A polyurethane U-cup, 6 x 10 x 3, seals the rod of a nitrogen gas spring at up to 480 bar. Alone it is rated to 400 bar. Something must support its heel so that it can't extrude.

Measured from the shoulder in the housing, toward the gas:

- Housing: 10 H7 bore. The shoulder at 0 has a flat face from 8.4 mm outward.
- Inside the shoulder, flush with it, ends a wrapped bush with a slit and chamfered edges.
- Rod: 5.98 mm, nitrided and lapped, sliding at up to 1.6 m/s.
- The seal lies between this part and a fixed face at 4.5 and needs its full 3 mm.
- No gap next to the seal's heel may exceed 0.08 mm.
- Temperature 0 to 80 °C; a trace of oil.
- 10,000 a year.

The seal pushes with 48 MPa on the ring between 6 and 10 mm, which is 2.4 kN. I use aluminium bronze: strong enough for that load, and kinder than steel to a lapped rod if the two touch.

It is a plain ring, 1.2 mm thick. The part that overhangs the shoulder's 8.4 mm edge carries about 1.3 kN, or 41 MPa in shear over π x 8.4 x 1.2 = 31.7 mm².

The bore is 6.03 mm, so the gap beside the 5.98 mm rod is never more than 0.05 mm. The outside is 9.95 mm, which lets the ring shift a little and centre itself on the rod. Rim, bore and seal face are turned in one chucking. The edges toward the seal stay sharp, because a chamfer there would open the gap again. Only the outer edge at the shoulder is broken, by 0.2 mm, to clear the housing's corner.

The model, in CadQuery:

```python
"""Back-up ring. Origin: its seat on the housing's shoulder, with the gas toward -z. It centres itself on the rod, and closes the gap behind the seal's heel"""

import cadquery as cq

BREAK = 0.2
BACKUP_T = 1.2
BACKUP_D = 9.95
BACKUP_BORE = 6.03

result = (
    cq.Workplane("XY")
    .circle(BACKUP_D / 2)
    .extrude(-BACKUP_T)
    .edges(">Z")
    .chamfer(BREAK)
    .cut(cq.Workplane("XY").circle(BACKUP_BORE / 2).extrude(-BACKUP_T))
)
```
